First gear on the motor of a toy car's wheel drive; 400,000 are needed a year. Axial distances are from the motor's mounting face.

- Motor shaft: steel, Ø2 mm, knurled, ending at 7 mm.
- Mating gear: polyamide, 22 teeth, module 0.5, 20° pressure angle, profile shift −0.3. Its axis is 7.5 mm away and its teeth lie between 2.85 and 5.85 mm.
- Gear case walls at 2.4 and 7.4 mm.
- Reduction 2.75:1.
- 15,000 rpm free; 1.73 mN·m at most, in both directions.
- It must hold on the shaft without glue or a separate fastener, and run quietly in grease.

A 2.75:1 reduction against 22 teeth means 8 teeth, and that leaves very little plastic round a 2 mm shaft. A profile shift of +0.3 matches the mate's −0.3, so the centre distance stays at 7.5 mm, and it moves the root out to 1.53 mm radius. The wall over the bore is then 0.55 mm; unshifted teeth would leave 0.40 mm.

The bore is 1.95 mm and is pressed onto the knurl. That stretches it by 2.5 %, a common strain for acetal pinions; its grip after long storage is to be tested. Acetal also runs well against polyamide. The teeth carry only 1.73 / 2 = 0.9 N.

The pinion is 3.8 mm wide, from 2.6 to 6.4 mm, so it covers the mate's teeth at both edges and clears both walls. It is short enough to be injection moulded without draft, with its teeth and bore pin in the same half of the mould so that they stay concentric.

CAD program (FreeCAD, mm):

```python
"""Pinion; z = 0 is its end toward the motor, 2.6 mm from the motor's mounting face."""

import FreeCAD as App
import Part
from FreeCAD import Vector
from math import acos, cos, pi, radians, sin, tan

MODULE, PRESSURE_ANGLE, SHIFT = 0.5, 20, 0.3
STAGES = ((8, 22), (10, 28), (10, 42))  # driving and driven teeth, from the motor on
PINION_W, PINION_BORE = 3.8, 1.95  # the usual bore for a 2 mm motor shaft: 2.5 % of strain


def polar(r, angle):
    return Vector(r * cos(radians(angle)), r * sin(radians(angle)), 0)


def bore(d, length, lead):
    """A cored hole from its mouth at z = 0, with a lead-in."""
    hole = Part.makeCylinder(d / 2, length)
    mouth = Part.makeCone(d / 2 + lead, d / 2 - 0.2 * lead, 1.2 * lead)
    return hole, mouth


def gear_outline(count, driving):
    """Involute teeth, one on +x. Driving gears are shifted out and shortened; driven ones carry most of the backlash."""
    shift, addendum, thinning = (SHIFT, 0.85, 0.06) if driving else (-SHIFT, 1, 0.14)
    pitch_r, angle = MODULE * count / 2, radians(PRESSURE_ANGLE)
    base_r, tip_r, root_r = pitch_r * cos(angle), pitch_r + MODULE * (addendum + shift), pitch_r - MODULE * (1.25 - shift)
    start_r = max(base_r, root_r)

    def half_angle(r):
        roll = acos(base_r / r)
        return ((pi / 2 + 2 * shift * tan(angle) - thinning) / count + tan(angle) - angle - tan(roll) + roll) * 180 / pi

    radii = [start_r, (start_r + tip_r) / 2, tip_r]
    step, foot, edges = 360 / count, half_angle(start_r), []
    for at in (k * step for k in range(count)):
        rising = [polar(r, at - half_angle(r)) for r in radii]
        falling = [polar(r, at + half_angle(r)) for r in reversed(radii)]
        if start_r > root_r:
            edges.append(Part.LineSegment(polar(root_r, at - foot), rising[0]).toShape())
        edges.append(Part.Arc(*rising).toShape())
        edges.append(Part.LineSegment(rising[-1], falling[0]).toShape())
        edges.append(Part.Arc(*falling).toShape())
        if start_r > root_r:
            edges.append(Part.LineSegment(falling[-1], polar(root_r, at + foot)).toShape())
        edges.append(Part.LineSegment(polar(root_r, at + foot), polar(root_r, at + step - foot)).toShape())
    return Part.Face(Part.Wire(edges))


part = gear_outline(STAGES[0][0], True).extrude(Vector(0, 0, PINION_W))
for tool in bore(PINION_BORE, PINION_W, lead=0.2):
    part = part.cut(tool)

result = part
Part.show(result)
```
